- Cushions two battery blocks on the floor of their metal tray, in a robot that drives over sills and hoses.
- Datum: centre of the tray's floor, upper face.
- Tray: 188 × 163 mm inside.
- Blocks: side by side, together 181 × 156 mm, 13 kg, with flat plastic undersides. A lifting loop of webbing, 25 mm wide and 1 mm thick, passes under the middle of each, along its 181 mm. A strap binds both blocks to the tray.
- Tray fixings: four M4 studs at x ±60, y ±64 mm, standing 5.5 mm above the floor, each with a nut 7 mm across flats.
- The blocks are lifted out and put back often, so the pad must stay where it is.
- Acid mist and damp are possible.
- One per robot, 150 a year.

The studs decide the thickness. They stand 5.5 mm proud, so on a 5 mm pad a block that tips on its webbing could touch steel. Six millimetres puts the rubber 0.5 mm above them, and the blocks on their webbing 1.5 mm. The weight hardly squeezes the rubber: 128 N over two bands of 25 × 173 mm, or 8,650 mm², is 15 kPa.

I cut it from EPDM sheet, which stands damp and dilute acid, and glue it to the tray so that it doesn't come out with a block. At 173 × 154 mm with 5 mm corner radii it lies just inside the blocks' outline, and drops into the tray without touching the walls.

Four 14 mm holes clear the nuts, which are about 8 mm over their corners, with room for a thin socket. They leave 6 mm of rubber to the nearest edge.

The part in CadQuery (millimetres):

```python
"""Battery pad."""

import cadquery as cq

BATTERY_SIZE = (181, 77, 167)
PAD_T = 6
MAT_T = 2
PACK_L = 2 * BATTERY_SIZE[1] + MAT_T
TRAY_STUDS = [(x, y) for x in (-60, 60) for y in (-64, 64)]

pad = (
    cq.Workplane("XY")
    .box(BATTERY_SIZE[0] - 8, PACK_L - 2, PAD_T, centered=(True, True, False))
    .edges("|Z")
    .fillet(5)
    .faces(">Z")
    .workplane(origin=(0, 0, PAD_T))
    .pushPoints(TRAY_STUDS)
    .hole(14)
)

result = pad
```
